One wheel is to serve in two places of a servo's gear train, so the yearly need is 200,000 for 100,000 servos.

In both places it is pressed on a hardened pinion. Zero is that pinion's shoulder, which the wheel's upper face meets; the seat below is 2.03 mm in diameter (h5) and 1.1 mm long, and its end should stay proud. The driver is on a pin 5.15 mm away: 8 teeth, module 0.3, 20 degrees, shift +0.65, tip 3.28 mm, roots 2.04 mm, reaching from -1.4 to +0.25 mm. The ratio is 3.25. Neighbouring wheels overlap yours at +0.4 mm and -1.4 mm and must never touch it. The chamber is 8.56 mm across.

The harder-worked place passes 0.06 N m at stall; the faster one turns at up to about 2,900 rpm. Greased.

The harder place sets the design: 0.06 N m / 3.66 mm = 16 N on the teeth. On a 1 mm face against such a small pinion, the flank pressure is about 1,300 MPa, which only hardened steel lasts under. The wheel is therefore 16MnCr5, turned, reamed, hobbed and case-hardened.

It has 26 teeth for the ratio. A shift of -0.5 and a tip of 8.15 mm leave 0.2 mm to the chamber and 0.055 mm to the driver's roots. The teeth are thinned by 0.02 mm for running play.

At 1 mm thick it stands 0.4 mm from the wheels on both sides and leaves 0.1 mm of the seat proud.

The bore is 2.0 mm, held to +0.017/0 after hardening. On the ground seat that gives a press of 0.009 to 0.03 mm. A 0.15 mm countersink on the upper side guides the seat in.

The model, in FreeCAD:

```python
"""Middle wheel. The second and third gears share this wheel.

Here z = 0 is the wheel's lower face; the pinion's shoulder, the brief's zero, is at z = 1.
"""

import math
import FreeCAD as App
import Part
from FreeCAD import Vector

MODULE, PRESSURE_ANGLE = 0.3, 20  # the fast meshes would take module 0.2, but 0.3 is the finest hob
WHEEL_TEETH = (26, -0.5, 8.15, 0.02)  # count, shift, tip, backlash
FACES = (0.8, 1.0, 1.0, 2.0)
SEAT_D = 2.0
SEAT_CHAMFER = 0.15


def polar(r, angle):
    return Vector(r * math.cos(angle), r * math.sin(angle), 0)


def toothed(teeth):
    """An involute gear's outline, with a tooth on +x."""
    count, shift, tip_d, backlash = teeth
    pressure = math.radians(PRESSURE_ANGLE)
    base, root, tip = MODULE * count * math.cos(pressure) / 2, MODULE * (count / 2 - 1.25 + shift), tip_d / 2
    thickness = MODULE * (math.pi / 2 + 2 * shift * math.tan(pressure)) - backlash
    pitch, start = 2 * math.pi / count, max(base, root)

    def half_angle(r):
        roll = math.acos(min(base / r, 1))
        return thickness / (MODULE * count) + math.tan(pressure) - pressure - math.tan(roll) + roll

    radii = [start + (tip - start) * (k / 4) ** 1.5 for k in range(5)]
    edges = []
    for k in range(count):
        middle = k * pitch
        for side in (-1, 1):
            flank = Part.BSplineCurve()
            flank.interpolate([polar(r, middle + side * half_angle(r)) for r in radii])
            edges.append(flank.toShape())
            if root < start:
                ends = [polar(r, middle + side * half_angle(start)) for r in (root, start)]
                edges.append(Part.LineSegment(*ends).toShape())
        tip_points = [polar(tip, middle + side * half_angle(tip)) for side in (-1, 0, 1)]
        edges.append(Part.Arc(*tip_points).toShape())
        root_points = [polar(root, middle + a) for a in (half_angle(start), pitch / 2, pitch - half_angle(start))]
        edges.append(Part.Arc(*root_points).toShape())
    return Part.Face(Part.Wire(Part.sortEdges(edges)[0]))


face = FACES[1]

part = toothed(WHEEL_TEETH).extrude(Vector(0, 0, face))
part = part.cut(Part.makeCylinder(SEAT_D / 2, face))
part = part.cut(Part.makeCone(SEAT_D / 2, SEAT_D / 2 + SEAT_CHAMFER, SEAT_CHAMFER, Vector(0, 0, face - SEAT_CHAMFER)))

result = part
Part.show(result)
```
